- Protects a helper's hands from a turning vertical lift screw, and from the gap between its moving nut and the gearbox below.
- Datum: screw axis and shelf top; x to one side, y rearward, z up.
- Gearbox top: z 70. The nut's bracket moves above it and reaches z 500 at the top of its travel.
- The bracket spans x ±35 and reaches back to y 30, and the nut's flange in it to y 33. A carriage in front hangs on the bracket, so the front must stay open.
- Mounting: a square steel post, x −72 to −52, rear face at y 10, with 2.8 mm pilot holes at x −62, z 135, 285 and 435.
- Behind, a belt cover begins at y 41. Above, a handwheel turns from z 507.
- The helper must see the nut, whose wear shows as a narrowing gap.
- It must stand knocks from hands and cleaning. 60 a year.

The wear gap has to be visible, and people will knock against the guard. Clear polycarbonate does both, where acrylic might crack at the screws. A 1.5 mm sheet is cut flat and folded four times, so no tool is needed for 60 a year.

From above, the sheet starts as a flange on the post's rear face, turns back, crosses behind the screw, comes forward on the far side and ends in a like flange on the rear face of a second post. The posts themselves cover part of each side, forward to y −10. The inside faces stand 12 mm from the bracket's sides and 8 mm behind it, which leaves 5 mm behind the nut's flange. The outer rear face is at y 39.5, 1.5 mm in front of the belt cover.

It is 430 mm high and stands from z 70 to 500, from the gearbox's top to the bracket's highest point. Each bend has an inside radius of 3 mm, twice the thickness, so that the sheet does not craze.

Three tapping screws hold each flange through 4 mm holes. The outer corners are rounded to 5 mm.

The second flange is there for knocks. Held on one side only, with its far side free and reaching to y −25, the sheet would be too limp: about 6 N along that side's front edge would bend it 12 mm, onto the moving bracket. Held on both sides, it bends 3 mm at most under 50 N spread over the height of the back, which is less than the 5 mm behind the nut's flange.

The second post is asked of the frame's designer: like the first, but at x 52 to 72, with its rear face at y 10 and its pilot holes at x 62, at the same three heights. It must stand before the guard is made: with the far flange loose, the sheet would still be too limp.

CAD program (FreeCAD, mm):

```python
"""Screw guard. Keeps the helper's hands from the screw, and from between nut and gearbox.
The screw's axis stands at x = 0, y = 325, and z = 0 is the guard's mid-height, 285 above the shelf."""

import FreeCAD as App
import Part
from FreeCAD import Vector

CROSS_Y = 325
GUARD_T, GUARD_X, GUARD_Y, GUARD_H, GUARD_SCREW_Z = 1.5, 47, 363, 430, (-150, 0, 150)  # round screw and nut
SWITCH_X, POST_W = -52, 20
Y = Vector(0, 1, 0)


def cornered(corners, z):
    """The closed face through (x, y, radius), ..., with right angles at the rounded corners."""
    points = [Vector(x, y, z) for x, y, _ in corners]
    starts, ends, arcs = [], [], []
    for k, (_, _, radius) in enumerate(corners):
        p = points[k]
        if not radius:
            starts.append(p)
            ends.append(p)
            arcs.append(None)
            continue
        a = p + (points[k - 1] - p).normalize() * radius
        b = p + (points[(k + 1) % len(points)] - p).normalize() * radius
        centre = a + b - p
        middle = centre + (p - centre).normalize() * radius
        starts.append(a)
        ends.append(b)
        arcs.append(Part.Arc(a, middle, b).toShape())
    edges = []
    for k, arc in enumerate(arcs):
        if arc:
            edges.append(arc)
        edges.append(Part.LineSegment(ends[k], starts[(k + 1) % len(starts)]).toShape())
    return Part.Face(Part.Wire(edges))


def strip(section, width, length, corner):
    """Extrudes the bent section along z, and rounds the four corners."""
    band = section.extrude(Vector(0, 0, width))
    box = section.BoundBox
    height = width + 0.02
    plate = Part.makeBox(length, box.YLength + 10, height, Vector(-length / 2, box.YMin - 5, -height / 2))
    plate = plate.makeFillet(corner, [e for e in plate.Edges if e.BoundBox.YLength > 1])
    return band.common(plate)


# From post to post: held on one side only, it would bend onto the nut's bracket
END_X = POST_W - SWITCH_X
POST_Y = CROSS_Y + POST_W / 2
GUARD = cornered([
    (-END_X, POST_Y, 0),
    (-GUARD_X, POST_Y, 3 * GUARD_T),
    (-GUARD_X, GUARD_Y, 2 * GUARD_T),
    (GUARD_X, GUARD_Y, 2 * GUARD_T),
    (GUARD_X, POST_Y, 3 * GUARD_T),
    (END_X, POST_Y, 0),
    (END_X, POST_Y + GUARD_T, 0),
    (GUARD_X + GUARD_T, POST_Y + GUARD_T, 2 * GUARD_T),
    (GUARD_X + GUARD_T, GUARD_Y + GUARD_T, 3 * GUARD_T),
    (-GUARD_X - GUARD_T, GUARD_Y + GUARD_T, 3 * GUARD_T),
    (-GUARD_X - GUARD_T, POST_Y + GUARD_T, 2 * GUARD_T),
    (-END_X, POST_Y + GUARD_T, 0),
], -GUARD_H / 2)
GUARD_SCREWS = [Vector(side * (SWITCH_X - POST_W / 2), POST_Y, z) for side in (1, -1) for z in GUARD_SCREW_Z]

guard = strip(GUARD, GUARD_H, 2 * END_X, 5)
for place in GUARD_SCREWS:
    guard = guard.cut(Part.makeCylinder(4 / 2, GUARD_T + 2, place - Y, Y))

result = guard
Part.show(result)
```
